- Job: holds the open side of one row of 4.76 mm balls, so that they stay in a linear guide block off its rail.
- All (x, y) in mm, from the block's middle and the rail's foot.
- Balls: centres at (6.80, 18.28), along 60 mm.
- Rail: flat top at y 16.5, with a groove 0.6 deep for the balls below the row; no contact allowed.
- A lip on the row's other side ends at (8.84, 16.75).
- Body: pocket open downwards, left wall x 0.5, roof y 19.9, corner radius 1, 60 long.
- End caps: a slot at each end, x 1.85–3.35, y 17.65–19.35, 2.75 deep; nothing else holds the part up.
- Balls push it sideways, 10 N at most.
- Greasy and sometimes damp, −10 to +70 °C; 20,000 a year.

The balls push this bar to the left, so I let it lean on the pocket's wall, with 0.05 mm of play. It then needs only enough stiffness not to sag between its ends, which glass-filled nylon, PA6-GF30, gives in a moulded section 3.1 mm high.

Its underside is drawn 0.25 mm above the rail; once the tenons settle 0.05 mm onto the floors of their slots, 0.20 mm is left. On the right a cradle of 5.1 mm diameter clears the balls and leaves a lip under them at x 4.76. The opposite lip is at 8.84, so the opening is 4.1 mm, and a 4.76 mm ball stays in.

A flat tenon at each end, 1.4 × 1.6 mm, carries the bar; a round one would let it roll and open the gap. The bar is 59.5 mm long between its shoulders and 65 mm over the tenons. That leaves 0.25 mm at each end for growth in heat and damp.

CAD program (FreeCAD, mm):

```python
"""Side retainer."""

import FreeCAD as App
import Part
from FreeCAD import Vector

PLAY = 0.1
BODY_L = 60
ROOT_R = 1
SIDE_POCKET = (0.5, 15, 7, 19.9)  # its upright wall backs the side retainer against the balls' push
RAIL_H = 16.5
BALL_D = 4.76
GROOVE_DEPTH, UPPER_X = 0.6, 6.8
SIDE_TENON = (1.9, 17.7, 3.3, 19.3)
TENON_L = 2.5
TENON_TIP = 0.3
CRADLE_D, BAR_GAP, END_PLAY = 5.1, 0.25, 0.5  # the retainers' room round the balls, over the rail, and for their growth in heat and damp

STAND = BALL_D / 2 - GROOVE_DEPTH
UPPER = Vector(UPPER_X, RAIL_H + STAND, 0)  # this row takes the downward load


def block(left, bottom, right, top, half):
    return Part.makeBox(right - left, top - bottom, 2 * half, Vector(left, bottom, -half))


# bar, resting just over the rail's flat top
half = (BODY_L - END_PLAY) / 2
left, right, top = SIDE_POCKET[0] + PLAY / 2, SIDE_POCKET[2] - PLAY / 2, SIDE_POCKET[3] - PLAY / 2
bar = block(left, RAIL_H + BAR_GAP, right, top, half)
corner = [e for e in bar.Edges if e.CenterOfMass.isEqual(Vector(left, top, 0), 1e-4)]
bar = bar.makeFillet(ROOT_R - PLAY / 2, corner)
bar = bar.cut(Part.makeCylinder(CRADLE_D / 2, 2 * half, UPPER - Vector(0, 0, half)))

# tenon, right through the bar and out at both ends
tenon_half = BODY_L / 2 + TENON_L
tenon = block(*SIDE_TENON, tenon_half)
ends = [e for e in tenon.Edges if abs(abs(e.CenterOfMass.z) - tenon_half) < 1e-4]
tenon = tenon.makeChamfer(TENON_TIP, ends)

result = bar.fuse(tenon).removeSplitter()
Part.show(result)
```
